- Cross member at the rear of a switchboard frame. One design carries, at different heights, busbar supports, a busbar comb, an isolator, a barrier or cable cleats.
- Datum: x from the cubicle's left side, y from the frame's front face, z from the rail's middle.
- It joins two mild steel posts for good; their inner edges are at x 40 and 760.
- Everything in front bears on a face at y 530. Supports and comb: M8 bolts at x 57.5, 342.5, 457.5 and 742.5, put in from the rear. Cleats: M12 at x 285, 400 and 515. Isolator feet: M5 screws from the front at x 205 and 595. All at z 0.
- The barrier hangs below, against a face at z -20, on M5 screws at (200, 545) and (600, 545).
- A rear cover closes the frame at y 580. Its stiffening beads stand 4 mm inward, to y 576. Behind the rail that takes the lower ends of the busbar supports, the flat crest of one bead spans z -31 to -19.
- Static load up to 400 N at mid-span. Fault forces cancel in the supports.
- Indoor, dry. 2,600 a year.

One rail must offer a flat front face, a flat underside and room for bolt heads behind. A channel open to the rear does all three: 40 mm high, 44 mm deep, 720 mm long, folded from 2.28 mm steel. Its flanges end at y 574, 6 mm before the rear cover and 2 mm before the crests of the cover's beads. At the lower ends of the busbar supports a crest overlaps the lower flange by 1 mm in height. Flanges 46 mm deep would leave no gap there, and paint or a fold's tolerance would push the cover off.

With 400 N at mid-span the moment is 400 x 720 / 4 = 72,000 N mm. The section modulus, less the bends' radii and the middle hole, is about 3,850 mm3, so the stress is 19 MPa.

The rail is laser-cut, so carrying every hole pattern costs little, and a single part serves every height. The M8 and M12 places are clear holes of 9 and 13.5 mm. The isolator and barrier screws go into M5 threads tapped in the sheet, so nobody has to hold a nut inside the channel.

S235 welds readily to the posts, and the rail is powder-coated with the finished frame.

The part in build123d (millimetres):

```python
"""Rear rail. Carries bus supports, a riser comb, the isolator, a barrier or the cleats of the heavy cables."""

import math
from build123d import *

WIDTH = 800
DEPTH = 580
MIDDLE = WIDTH / 2
FRAME_T = 2.28
FRAME_THREAD = 5
POST_W = 40
POST_D = 50
RAIL_H = 40
REAR_RAIL_Y = DEPTH - POST_D
SUPPORT_XS = (342.5, 742.5, 1257.5, 1657.5)
POLE_PITCH = 115
POLE_XS = [MIDDLE + k * POLE_PITCH for k in (-1, 0, 1)]
BAR_HOLE = 13.5
BARRIER_SCREWS = ((200, 545), (600, 545))
ISOLATOR_FEET = [(x, z) for x in (-195, 195) for z in (-60, 60)]
ADD, CUT = Mode.ADD, Mode.SUBTRACT
WAYS = {"X": (1, 0, 0), "Y": (0, 1, 0), "Z": (0, 0, 1)}


def plane(axis, at):
    return {"X": Plane.YZ.offset(at), "Y": Plane.XZ.offset(-at), "Z": Plane.XY.offset(at)}[axis]


def prism(sketch, axis, start, end, mode=ADD, draft=0):
    """Extrudes a sketch along an axis; with draft it narrows toward the end."""
    way = Vector(WAYS[axis]) * math.copysign(1, end - start)
    faces = [face if face.normal_at().dot(way) > 0 else -face for face in (plane(axis, start) * sketch).faces()]
    extrude(faces, amount=abs(end - start), dir=way, taper=draft, mode=mode)


def pattern(sketch, points):
    return Sketch([Pos(*point) * sketch.face() for point in points])


def circles(d, points=((0, 0),)):
    with BuildSketch() as sketch:
        Circle(d / 2)
    return pattern(sketch, points)


def folded(points, t, radius=None):
    """The section of a folded sheet: one face follows the points, the metal lies to their left; the inside radius is one thickness unless given."""
    radius, corners = radius or t, [Vector(*p) for p in points]
    ways = [(b - a).normalized() for a, b in zip(corners, corners[1:])]
    lefts = [Vector(-way.Y, way.X) for way in ways]
    with BuildSketch() as sketch:
        with BuildLine():
            for side in (0, t):
                last = corners[0] + lefts[0] * side
                for corner, before, after, left, next_left in zip(corners[1:], ways, ways[1:], lefts, lefts[1:]):
                    turn = math.atan2(before.cross(after).Z, before.dot(after))
                    reach = radius + t if turn > 0 else -radius
                    centre = corner - before * (reach * math.tan(turn / 2)) + left * reach
                    arc = [centre - n * (reach - side) for n in (left, (left + next_left).normalized(), next_left)]
                    if (arc[0] - last).length > 1e-6:
                        Line(last, arc[0])
                    ThreePointArc(*arc)
                    last = arc[2]
                Line(last, corners[-1] + lefts[-1] * side)
            for k in (0, -1):
                Line(corners[k], corners[k] + lefts[k] * t)
        make_face()
    return sketch.sketch


def holes(d, points, axis, start, end):
    prism(circles(d, points), axis, start, end, CUT)


half, web = RAIL_H / 2, (REAR_RAIL_Y, REAR_RAIL_Y + FRAME_T)
with BuildPart() as rail:
    prism(folded([(DEPTH - 6, half), (REAR_RAIL_Y, half), (REAR_RAIL_Y, -half), (DEPTH - 6, -half)], FRAME_T), "X", POST_W, WIDTH - POST_W)  # ends 2 mm before the rear cover's beads
    holes(9, [(x % WIDTH, 0) for x in SUPPORT_XS], "Y", *web)
    holes(BAR_HOLE, [(x, 0) for x in POLE_XS], "Y", *web)
    holes(FRAME_THREAD, [(MIDDLE + x, 0) for x, z in ISOLATOR_FEET if z > 0], "Y", *web)
    holes(FRAME_THREAD, BARRIER_SCREWS, "Z", -half, 0)

result = rail.part
```
